Gear case at the end of a robot vacuum's rollers. Places are (rearward of the wheel axle, above the floor); depth runs outward from the roller housing's face.

- Motor bears on depth 0 at (−16.3, 51.4): boss 10 across, M2.5 holes 16 apart, one above the other.
- Roller gears at (16, 20) and (−19, 16.8): hubs at depth 0.2 to 11.3, which taper from 10 mm at the teeth to 9.77 at the end, then teeth 20.8 and 14.4 across, to 16.8.
- Fixed 2 mm pins from depth 1 to 18.8: at (−0.3, 51.4) for a gear 27.7 across, at (3.1, 35.3) and (−17.6, 33.5) for gears 22.4 across. These gears start at depth 3.
- Housing's screw holes, for 2.9 mm screws: (17.6, 52.5), (−33.6, 32).
- Cover closes at depth 18, with a 2.5 mm hole at (−3, 15).
- Stay 7.5 above the floor.
- Stall: 0.18 N m on the larger roller gear.
- Greased; 60,000 yearly.

Acetal lets the roller gears' hubs run straight in the case, so there are no separate bushes. The hubs get bores that narrow with them, from 10.25 mm to 10.02, in bosses of 13.2 mm. At stall the larger gear's teeth press with 0.18 / 0.0096 = 19 N, which such long hubs carry easily.

The outline is a belt round the gears, and the floor clearance pinches it. Under the larger roller gear there are 12.5 mm from axis to limit, and the teeth take 10.4. A wall of 1.6 mm leaves about 0.6 mm at the teeth; one of 2.1 would leave 0.1.

The pins press into blind holes of 1.97 mm, in bosses that end at depth 2.8, just short of the gears. The 2 mm floor has a 10.1 mm hole that centres the motor. Two hollow posts pass the long screws into the housing, so the same screws hold case and cover; one small pilot takes a screw that keeps the cover on before then. The mould parts on the motor's face.

The model, in build123d:

```python
"""Brush case."""

from math import acos, atan2, cos, degrees, dist, radians, sin
from build123d import *

WALL, THIN, DRAFT = 2.5, 2, 0.6
UNDER = 10  # ground clearance
CLEAR = 3.2
PILOT_S = 1.8
GRIP = 7.5


def polar(r, angle, centre=(0, 0)):
    return centre[0] + r * cos(radians(angle)), centre[1] + r * sin(radians(angle))


def meet(a, ra, b, rb):
    """The point at ra from a and rb from b, to the right of the line from a to b."""
    d = dist(a, b)
    return polar(ra, degrees(atan2(b[1] - a[1], b[0] - a[0]) - acos((ra**2 + d**2 - rb**2) / (2 * ra * d))), a)


def centres(a, b):
    return a[0] * (a[1] + b[1]) / 2


PINION = (0.5, 10, 0.35)
SECOND = (0.5, 54, -0.35)
SECOND_PINION = (0.8, 15, 0)
IDLER = (0.8, 26, 0)
BRISTLE_WHEEL = (0.8, 24, 0)
BEATER_WHEEL = (0.8, 16, 0)
LAYER_1 = (3, 6.5)
LAYER_3 = (11.3, 16.8)
CASE_DEPTH = 18
CASE_WALL = 2.1
BRUSH_WALL = 1.6
PIN_D = 2
BRUSH_MOTOR = (27.7, 37.8, 10, 16, 2.5, 11.5, 2.3)
BRISTLE = (-16, 20)
BEATER = (19, 16.8)
BRISTLE_AT, BEATER_AT = (-BRISTLE[0], BRISTLE[1]), (-BEATER[0], BEATER[1])
IDLER_1 = polar(centres(BRISTLE_WHEEL, IDLER), 130, BRISTLE_AT)
IDLER_2 = meet(IDLER_1, centres(IDLER, IDLER), BEATER_AT, centres(IDLER, BEATER_WHEEL))
BRUSH_SECOND = polar(centres(IDLER, SECOND_PINION), 102, IDLER_1)
BRUSH_MOTOR_AT = polar(centres(PINION, SECOND), 180, BRUSH_SECOND)
GUARD_LOW = UNDER - WALL  # the case's lower limit, above the floor
BRUSH_HULL = [(BRISTLE_AT, BRISTLE[1] - GUARD_LOW), (BRUSH_SECOND, 17), (BRUSH_MOTOR_AT, 15), (IDLER_2, 14.1), (BEATER_AT, BEATER[1] - GUARD_LOW)]
BRUSH_BOLTS, BRUSH_SCREW = [(17.6, 52.5), (-33.6, 32)], (-3, 15)


def outline(*points):
    """A face through corners (x, y) or (x, y, fillet radius); [x, y] is a point on an arc between its neighbours."""
    edges = []
    for k, a in enumerate(points):
        b, c = points[(k + 1) % len(points)], points[(k + 2) % len(points)]
        if isinstance(b, list):
            edges.append(Edge.make_three_point_arc(a[:2], tuple(b), c[:2]))
        elif not isinstance(a, list):
            edges.append(Edge.make_line(a[:2], b[:2]))
    face = Face(Wire(edges))
    for p in (p for p in points if len(p) == 3):
        face = face.fillet_2d(p[2], face.vertices().sort_by_distance((*p[:2], 0))[:1])
    return Sketch([face if face.normal_at().Z > 0 else -face])


def discs(d, *points):
    with BuildSketch() as sketch:
        with Locations(*(points or [(0, 0)])):
            Circle(d / 2)
    return sketch.sketch


def hull(circles, inset=0):
    """A belt round circles (centre, radius), given anticlockwise."""
    normals = [degrees(atan2(b[1] - a[1], b[0] - a[0]) - acos((ra - rb) / dist(a, b))) for (a, ra), (b, rb) in zip(circles, circles[1:] + circles[:1])]
    points = []
    for k, (centre, r) in enumerate(circles):
        start, sweep = normals[k - 1], (normals[k] - normals[k - 1]) % 360
        points += [polar(r - inset, start, centre), list(polar(r - inset, start + sweep / 2, centre)), polar(r - inset, start + sweep, centre)]
    return outline(*points)


def prism(shapes, z0, z1, slope=DRAFT):
    """Sketches drawn at z0 and extruded to z1, narrowing by the draft angle."""
    solids = []
    for face in (f for s in (shapes if isinstance(shapes, list) else [shapes]) for f in s.faces()):
        solid = Solid.extrude(Pos(0, 0, z0) * face, (0, 0, z1 - z0))
        sides = [f for f in solid.faces() if abs(f.normal_at().Z) < 0.01]
        solids.append(solid.draft(sides, Plane((0, 0, z0), z_dir=(0, 0, z1 - z0)), slope) if slope else solid)
    return solids


def pad(shapes, z0, z1, slope=DRAFT):
    add(prism(shapes, z0, z1, slope))


def pocket(shapes, z0, z1, slope=DRAFT):
    add(prism(shapes, z0, z1, slope), mode=Mode.SUBTRACT)


def bore(d, points, z0, z1, lead=0):
    """Straight holes from z0 to z1, with a lead-in chamfer at z0."""
    r, way = d / 2, 1 if z1 > z0 else -1
    mouth = [(r + lead, z0), (r, z0 + way * lead)] if lead else [(r, z0)]
    hole = turned((0, z0), *mouth, (r, z1), (0, z1))
    add([Pos(*p) * hole for p in points], mode=Mode.SUBTRACT)


def pilot(d, points, z0, z1):
    """Holes for thread-forming screws: straight where the thread grips, with draft beyond."""
    grip = z0 + max(-GRIP, min(GRIP, z1 - z0))
    bore(d, points, z0, grip, 0.3)
    if abs(z1 - grip) > 0.1:
        pocket(discs(d, *points), grip, z1)


def turned(*points):
    """A profile (r, z) revolved about z."""
    return Solid.revolve(Plane.XZ * outline(*points).face(), 360, Axis.Z)


def case_body(belt, depth, wall=CASE_WALL):
    """Floor and wall of a gear case; the motor bears on z = 0."""
    pad(hull(belt), 0, depth)
    pocket(hull(belt, wall), THIN, depth, -DRAFT)


def case_holes(motor, place, pins):
    """The motor's pilot and screw holes, and seats for the gears' pins."""
    pad(discs(5, *pins), 1, LAYER_1[0] - 0.2, 0)
    bore(PIN_D - 0.03, pins, LAYER_1[0] - 0.2, 1, 0.2)
    bore(motor[2] + 0.1, [place], 0, THIN, 0.3)
    bore(motor[4] + 0.2, motor_holes(motor, place), 0, THIN)


def motor_holes(motor, place=(0, 0)):
    return [(place[0], place[1] + way * motor[3] / 2) for way in (-1, 1)]


rollers = [BRISTLE_AT, BEATER_AT]
with BuildPart() as case:
    case_body(BRUSH_HULL, CASE_DEPTH, BRUSH_WALL)
    add(prism(discs(6.6, *BRUSH_BOLTS), 0, CASE_DEPTH) + prism(discs(5.4, BRUSH_SCREW), 1, CASE_DEPTH) + prism(discs(13.2, *rollers), 1, LAYER_3[0] - 0.2))
    pocket(discs(10.25, *rollers), LAYER_3[0] - 0.2, 0)
    case_holes(BRUSH_MOTOR, BRUSH_MOTOR_AT, [BRUSH_SECOND, IDLER_1, IDLER_2])
    pocket(discs(CLEAR, *BRUSH_BOLTS), 0, CASE_DEPTH, -DRAFT)
    pilot(PILOT_S, [BRUSH_SCREW], CASE_DEPTH, THIN)

result = case.part
```
